A welding arm stands on a short upright tube, and this piece closes the tube and carries the arm's foot. Datum: the tube's axis and the face under the foot.
- Foot: 149 mm across, with four M8 threads on a 110 mm circle at 45°, and holes on the same circle at 0° and 180° for two 8 mm pins, one round and one diamond, which reach 10 mm into it. It is bolted on before both go on the tube.
- Tube: 245 mm outside, 10 mm wall, bore left raw. Its end lies 12 mm below the datum face, with two 5 mm pins, one round and one diamond, standing 6 mm high on a 235 mm circle at 0° and 180°.
- Four M10 bolts on a 198 mm circle at 45° pull everything down to the pedestal. They must be reached from above with the arm in place.
- Worst load: 250 N m of tilt in an emergency stop.
- The arm's position must survive removal.

Pins do the locating here, so the lid needs good faces and holes and only a loose fit in the tube. It is turned from 6061-T6, 250 mm across and 20 mm thick, then drilled.

An 8 mm deep step enters the tube with 1.5 mm to spare all round. It leads the lid on to the pins and never touches the raw bore. Above it, 12 mm of rim rests on the tube's end.

The foot's M8 screws pass up from below, so none of them shows around the foot. The tie bolts' 17 mm pockets are 7 mm deep and leave 13 mm under the heads. They start 90.5 mm from the axis, clear of the foot's 74.5 mm.

The arm can tilt straight toward one M8 screw. That screw and the one opposite, 110 mm apart, then carry it all: at 250 N m each sees 2.3 kN, well within its preload. Reamed holes take both sets of pins, so the foot's place is carried down to the tube.

The model, in OpenSCAD:

```openscad
// Riser lid.

$fn = 96;

REAMED = 0.3;  // what a reamer takes off the diameter
FOOT_CIRCLE = 55;
RISER_R = 122.5;
RISER_WALL = 10;
RISER_LID_T = 20;
RISER_CIRCLE = 99;
CLEARANCE_8 = 9;
CLEARANCE_10 = 11;

// Its pilot only leads it on to the pins, and clears the tube's raw bore.
pilot = RISER_R - RISER_WALL - 1.5;
rim = RISER_R + 2.5;
rim_z = 8 - RISER_LID_T;

eps = 0.1;

module circle_of(count, r, z = 0, start = 0) {
    for (k = [0 : count - 1])
        rotate([0, 0, start + 360 * k / count])
            translate([r, 0, z])
                children();
}

module passing(d) {
    translate([0, 0, -RISER_LID_T - eps])
        cylinder(d = d, h = RISER_LID_T + 2 * eps);
}

// A blind hole down from z = 0, reamed to 0.5 above the end of its drilled wall
module reamed_hole(d, depth) {
    drilled = d - REAMED;
    rotate_extrude()
        polygon([
            [0, eps],
            [d / 2, eps],
            [d / 2, 0.5 - depth],
            [drilled / 2, 0.5 - depth],
            [drilled / 2, -depth],
            [0, -depth - 0.3 * drilled]
        ]);
}

module riser_lid_body() {
    rotate_extrude($fn = 360)
        polygon([
            [0, -RISER_LID_T],
            [pilot - 1, -RISER_LID_T],
            [pilot, -RISER_LID_T + 1],
            [pilot, rim_z],
            [rim - 1, rim_z],
            [rim, rim_z + 1],
            [rim, -2],
            [rim - 2, 0],
            [0, 0]
        ]);
}

difference() {
    riser_lid_body();

    // foot bolts
    circle_of(4, FOOT_CIRCLE, start = 45)
        passing(CLEARANCE_8);

    // foot dowels
    circle_of(2, FOOT_CIRCLE)
        reamed_hole(8, 11);

    // tie bolts, with their heads sunk in the top
    circle_of(4, RISER_CIRCLE, start = 45) {
        translate([0, 0, -7])
            cylinder(d = 17, h = 7 + eps);
        passing(CLEARANCE_10);
    }

    // A dowel and a diamond pin at each end of the riser carry the foot's place down to the pedestal
    circle_of(2, RISER_R - RISER_WALL / 2, rim_z)
        translate([0, 0, -eps])
            cylinder(d = 5, h = 7 + eps);
}
```
